In a robot arm, a crank at the shoulder moves the forearm through a connecting rod. Design the rod.
- Pins at both ends are 5 mm, parallel, 218 mm apart, and held at one end only.
- Bearings available: flanged, 5 x 13 x 4 mm with a 15 x 1 mm flange, 430 N each at rest.
- Measured from the arm's middle plane, the crank's face is at 8.15 mm and the forearm plate's at 17.5; the rod and its bearings run between them.
- A pillar of the upper arm comes within 5.4 mm of the rod's centreline, and another within 10.4 mm of the crank pin's centre.
- Load: 110 N push or pull in normal work, 810 N when the drive stalls against an obstacle.
- Quantity 300 a year; dry rooms.

A stall at 810 N is almost twice what one bearing bears, so each eye gets two, which would bear 860 N together if they shared evenly. They go in from opposite faces. Their bodies are 3 mm each, which rules out 4.76 mm plate and leads to 6.35. With both flanges that makes 8.35 mm, within the 9.35 available.

In a stall they don't share evenly. A pin held at one end tilts, and the bearing next to its plate takes more than half; 53% of 810 N is already its limit. At the forearm it gets 550 to 760 N, which is 120 to 330 N too much and may dent its race. The 110 N of normal work is safe even on one bearing. So after a stall, turn both joints by hand and change any bearing that runs rough.

The rod is laser-cut from 6061-T6. Both 12.99 mm seats are then bored right through in one set-up, so the two bearings in an eye line up and the centres hold 218 mm.

The shank is 9 mm wide and the eyes 19 mm across, which clears the pillars by 0.9 mm and leaves a 3 mm wall round the bearings. In compression the shank would buckle at π² x 69,000 x 192 / 218² = 2,750 N, over three times the stall load. Blends of 20 mm radius lead from shank to eyes.

The model, in OpenSCAD:

```openscad
/*
Drive rod. From the crank to the forearm's tail, as long as the upper arm; each eye takes a bearing from either side.

x runs from the crank pin to the forearm's pin. z = 0 is the face next to the forearm plate, 16 mm from the arm's middle plane,
and z points toward that plane.
*/

$fn = 192;

STOUT = 6.35;
LEAD_IN = 0.3;
RING_FIT = 0.01;  // a ball bearing's seat, N7
F695 = [5, 13, 4, 7.6, 15, 1];
ROD_SEAT = F695[1] - RING_FIT;
UPPER_L = 218;
EYE_R = 9.5;
ROD_W = 9;
ROD_BLEND = 20;
eps = 0.01;

// A reamed or bored seat with its lead-in, down from z = 0.
module seat(diameter, depth) {
    translate([0, 0, -depth - eps])
        cylinder(h = depth + 2 * eps, d = diameter);
    translate([0, 0, -LEAD_IN])
        cylinder(h = LEAD_IN + eps, r1 = diameter / 2, r2 = diameter / 2 + LEAD_IN + eps);
}

// Two round ends on a straight shank.
module link_outline(length, first_r, width, blend) {
    offset(r = -blend) offset(delta = blend) {
        translate([0, -width / 2])
            square([length, width]);
        circle(first_r);
        translate([length, 0])
            circle(EYE_R);
    }
}

difference() {
    linear_extrude(STOUT)
        link_outline(UPPER_L, EYE_R, ROD_W, ROD_BLEND);
    for (x = [0, UPPER_L]) {
        translate([x, 0, STOUT])
            seat(ROD_SEAT, STOUT / 2);
        translate([x, 0, 0])
            mirror([0, 0, 1])
                seat(ROD_SEAT, STOUT / 2);
    }
}
```
